One gearmotor near the middle lifts both sides of a delivery robot's cargo lid. This part carries its torque across. Distances are along the lid's axis from the robot's middle.

- Motor: hollow output with a 12 mm bore, cross-drilled for a 4 mm pin at 24 mm to one side.
- Plain polymer bushes for a 12 mm journal, from 193 to 203 mm on both sides.
- Lid hubs, 12 mm bore, from 210 to 223 mm on both sides, each cross-drilled for a 4 mm pin at 218.5 mm.
- The motor's clutch slips at 9 Nm, in either direction.
- The lid turns through 85° and must not rise visibly askew.
- Damp air, no grease.
- 20 a year.

Every neighbour has a 12 mm bore, so the part can be one length of drawn bar, sawn off and cross-drilled. The drawn surface runs in the bushes as it is.

The length is 450 mm, 2 mm past each hub. Three through holes are reamed to 3.98 mm, so that 4 mm pins press in and have no play when the torque reverses.

I choose 7075-T6 because the pins bear on the holes' edges: 6 × 9,000 / (4 × 12²) = 94 MPa if one pin takes the clutch's full torque. The hard alloy keeps the holes round, and it does not rust in damp air.

The motor's pin is off centre, so one side is longer. At 4.5 Nm a side the ends twist by about 1.1° and 0.9°. The difference of 0.2° is too small to see on the lid.

CAD program (build123d, mm):

```python
"""Lid shaft."""

from typing import NamedTuple
from build123d import *

LID_SHAFT = 12
LID_FLANGE_T = 4
LID_BOSS = (18, 13)
LID_ARM_Y = 204
LID_ARM_T = 6
PITCH = {2.5: 0.45, 3: 0.5, 4: 0.7, 5: 0.8, 6: 1, 8: 1.25, 16: 1.5}
CLEAR = {2.5: 2.9, 3: 3.4, 4: 4.5, 5: 5.5, 6: 6.6, 8: 8.5}
X = Vector(1, 0, 0)
Y = Vector(0, 1, 0)
HEAD = (Align.CENTER, Align.CENTER, Align.MAX)


class Holes(NamedTuple):
    """Like holes that go in against `out`. kind: drill, ream, tap, sink (countersunk for that screw) or flat (flat bottom)."""

    kind: str
    d: float
    points: list
    out: Vector
    depth: float
    through: bool = True

    def places(self, lift=0):
        return [facing(Vector(p) + self.out * lift, self.out) for p in self.points]

    def reversed(self):
        """The same through holes, entered from the other side."""
        return self._replace(points=[tuple(Vector(p) - self.out * self.depth) for p in self.points], out=-self.out)

    def as_(self, kind, d, lift, depth, through=True):
        """The same pattern in the piece that lies `lift` further out."""
        return Holes(kind, d, [tuple(Vector(p) + self.out * lift) for p in self.points], self.out, depth, through)


def facing(at, out):
    return Plane(at, x_dir=Y.cross(out) if abs(Vector(out).Y) < 0.9 else X, z_dir=out).location


def cut(*groups):
    """Cuts groups of holes from the part that is being built."""
    for h in groups:
        with Locations(*h.places()):
            Cylinder((CLEAR[h.d] if h.kind == "sink" else h.d) / 2, h.depth, rotation=(0, 0, 35), align=HEAD, mode=Mode.SUBTRACT)
            if h.kind == "tap" and not h.through:
                Cylinder((h.d - PITCH[h.d]) / 2, h.depth + 3 * PITCH[h.d], rotation=(0, 0, 35), align=HEAD, mode=Mode.SUBTRACT)
            if h.kind == "ream" and not h.through:
                Cylinder(h.d / 2 - 0.1, h.depth + 1, align=HEAD, mode=Mode.SUBTRACT)
            if h.kind == "sink":
                Cone(h.d / 2, 1.12 * h.d, 0.62 * h.d, rotation=(0, 0, 35), align=HEAD, mode=Mode.SUBTRACT)


def through(d, points, out, t):
    return Holes("drill", d, points, out, t)


LID_HUB_Y = LID_ARM_Y + LID_ARM_T
LID_SHAFT_END = LID_HUB_Y + LID_BOSS[1] + 2
HUB_PIN_Z = (LID_FLANGE_T + LID_BOSS[1]) / 2
LID_PIN = Holes("ream", 3.98, [(0, LID_SHAFT / 2, 24)], Y, LID_SHAFT)
LID_END_PINS = LID_PIN._replace(points=[(0, LID_SHAFT / 2, end * (LID_HUB_Y + HUB_PIN_Z)) for end in (1, -1)])

with BuildPart() as shaft:
    Cylinder(LID_SHAFT / 2, 2 * LID_SHAFT_END)
    cut(LID_PIN, LID_END_PINS)

result = shaft.part
```
